Between a robotic hand's base plate and its wrist flange hang the drive gears. This piece encloses them and carries the hand. Positions are x, y in mm; the wrist's axis is at (0, 8) and the palm faces −y.
- Base plate on top: M3 screws at (±30, −2), (±30, 18) and (26.5, −9); 3.4 mm locating holes at (−26, −9) and (29.5, 25).
- Flange below: M3 screws at (±30, −2) and (±30, 18), and a 20 mm pilot that enters 1.6 mm.
- Gears hang under the plate, down to 13 mm below it: 21 mm across at (14, 0.7) and (14, 20.7), 25 mm at (−10.5, −4) and 13 mm at (−10.5, 14). The drive with the first two is 22 mm wide and slides in from +y.
- Before the flange is on, M3 screws with 5.5 mm heads go in from below at (−24, 3), (−24, 9.3) and (31, 8.2), and a driver must reach them. They hold the hand's skeleton on the base plate.
- Two cable looms, 5.5 mm thick, are tied to it: one upright at (1, −26), one along x at y = 38, 15 mm below the plate.
- At most 20 mm between plate and flange.
- 6 N m bending from the grasp. Ten a year, no moulds.

At ten a year a shape with this many pockets is cheapest printed, so it's PETG, built on its flat underside without supports.

The load goes through the side walls, which are solid blocks beside the gear room. Four of the five top screws stand right over the bottom ones. Every screw has a threaded insert in a hole 7.5 mm deep. The body is 18 mm high, which leaves 3 mm between opposite holes. Across the 20 mm spacing, 6 N m pulls 6 / 0.02 / 2 = 150 N on an insert; that should be tested in print.

The back is open, so the drive can slide in. The floor is only 1.6 mm thick, with a 20.4 mm hole for the pilot and 6.2 mm openings for the driver. Two printed pegs locate the base plate while it's screwed down. Slotted saddles at the front and back take the looms' cable ties. A short round boss also stands on the left wall; nothing rests on it, so it can go.

The part in OpenSCAD (millimetres):

```openscad
/*
Wrist housing. It shields the gears under the base plate. Its side walls carry the hand: the base plate is screwed onto them, the wrist flange under them.
x and y are the brief's; the base plate's underside is at z = -4, and +Z is up.
*/

$fn = 96;
eps = 0.01;

SKELETON_SCREWS = [[-24, 3], [-24, 9.3], [31, 8.2]];
BASE_Y = 8;
BASE_UNDER = -4;
EAR_SCREWS = [[-30, -2], [30, -2], [-30, 18], [30, 18], [26.5, -9]];
PEGS = [[-26, -9], [29.5, 25]];  // the wrist housing's pegs stand in these holes
PEG_D = 3;
PEG_H = 2.5;
PEG_CHAMFER = 0.5;
TIE_T = 1;
WRIST_OUTLINE = [[-50, -15], [-46, -19], [28, -19], [37.5, -6], [37.5, 27], [32, 33], [-22, 33], [-50, 1]];
WRIST_UNDER = -22;
WRIST_FLOOR = 1.6;
WRIST_ROOM = [[-24.5, 25.8], [-17.2, 35]];
WRIST_CORNER = 13;
DRIVER_WAY_D = 6.2;
WRIST_BOSS_AT = [-42, 3];  // on the left wall, beside the base plate; nothing rests on it
WRIST_BOSS_D = 8;
WRIST_BOSS_H = 6;
PLUG_PILOT_D = 20;
FLANGE_SCREWS = [for (i = [0:3]) EAR_SCREWS[i]];
INSERT_D = 4;
INSERT_HOLE = 7.5;
SLEEVE_D = 5.5;
FRONT_TIE_AT = [1, -26, -17];  // the looms are tied to saddles on the wrist housing
REAR_TIE_AT = [-23, 38, -19];
LOOM_SADDLE = [6, 10];
SADDLE_ROOF = 2.4;
LEAD_TIE_W = 2.5;
PRINT_PLAY = 0.4;

// place, turn and depth; in each place's own frame the loom runs along Z, and the saddle is so deep on +Y
LOOM_SADDLES = [[FRONT_TIE_AT, [0, 0, 0], 5], [REAR_TIE_AT, [180, -90, 0], 8]];

// A polygon with its outer corners rounded.
module outline(points, r) {
    offset(r) offset(delta = -r) polygon(points);
}

module room() {
    left = WRIST_ROOM[0][0];
    right = WRIST_ROOM[0][1];
    front = WRIST_ROOM[1][0];
    back = WRIST_ROOM[1][1];
    r = 3;
    // the rear corners are rounded only behind the housing
    translate([0, 0, WRIST_UNDER + WRIST_FLOOR])
        linear_extrude(-WRIST_UNDER)
            outline([[left, front], [right - WRIST_CORNER, front], [right, front + WRIST_CORNER],
                     [right, back + r], [left, back + r]], r);
}

module driver_ways() {
    translate([0, 0, WRIST_UNDER - eps])
        linear_extrude(-WRIST_UNDER + eps) {
            hull()
                for (i = [0, 1])
                    translate(SKELETON_SCREWS[i]) circle(d = DRIVER_WAY_D);
            translate(SKELETON_SCREWS[2]) circle(d = DRIVER_WAY_D);
        }
}

module shell() {
    difference() {
        translate([0, 0, WRIST_UNDER])
            linear_extrude(BASE_UNDER - WRIST_UNDER)
                outline(WRIST_OUTLINE, 2);
        room();
        translate([0, BASE_Y, WRIST_UNDER - eps])
            cylinder(d = PLUG_PILOT_D + PRINT_PLAY, h = WRIST_FLOOR + 2 * eps);
        driver_ways();  // the skeleton's screws go in through these
        for (place = EAR_SCREWS)
            translate([place[0], place[1], BASE_UNDER - INSERT_HOLE])
                cylinder(d = INSERT_D, h = INSERT_HOLE + eps);
        for (place = FLANGE_SCREWS)
            translate([place[0], place[1], WRIST_UNDER - eps])
                cylinder(d = INSERT_D, h = INSERT_HOLE + eps);
    }
}

module peg() {
    translate([0, 0, -eps])
        hull() {
            cylinder(d = PEG_D, h = PEG_H - PEG_CHAMFER + eps);
            cylinder(d = PEG_D - 2 * PEG_CHAMFER, h = PEG_H + eps);
        }
}

module saddle(depth) {
    translate([-LOOM_SADDLE[0] / 2, SLEEVE_D / 2, -LOOM_SADDLE[1] / 2])
        cube([LOOM_SADDLE[0], depth, LOOM_SADDLE[1]]);
}

module tie_way() {
    tie_w = LEAD_TIE_W + 0.5;
    translate([-LOOM_SADDLE[0] / 2 - eps, SLEEVE_D / 2 + SADDLE_ROOF, -tie_w / 2])
        cube([LOOM_SADDLE[0] + 2 * eps, TIE_T + 0.6, tie_w]);
}

difference() {
    union() {
        shell();
        for (place = PEGS)
            translate([place[0], place[1], BASE_UNDER]) peg();
        translate([WRIST_BOSS_AT[0], WRIST_BOSS_AT[1], BASE_UNDER - eps])
            cylinder(d = WRIST_BOSS_D, h = WRIST_BOSS_H + eps);
        for (s = LOOM_SADDLES)
            translate(s[0]) rotate(s[1]) saddle(s[2]);
    }
    for (s = LOOM_SADDLES)
        translate(s[0]) rotate(s[1]) tie_way();
}
```
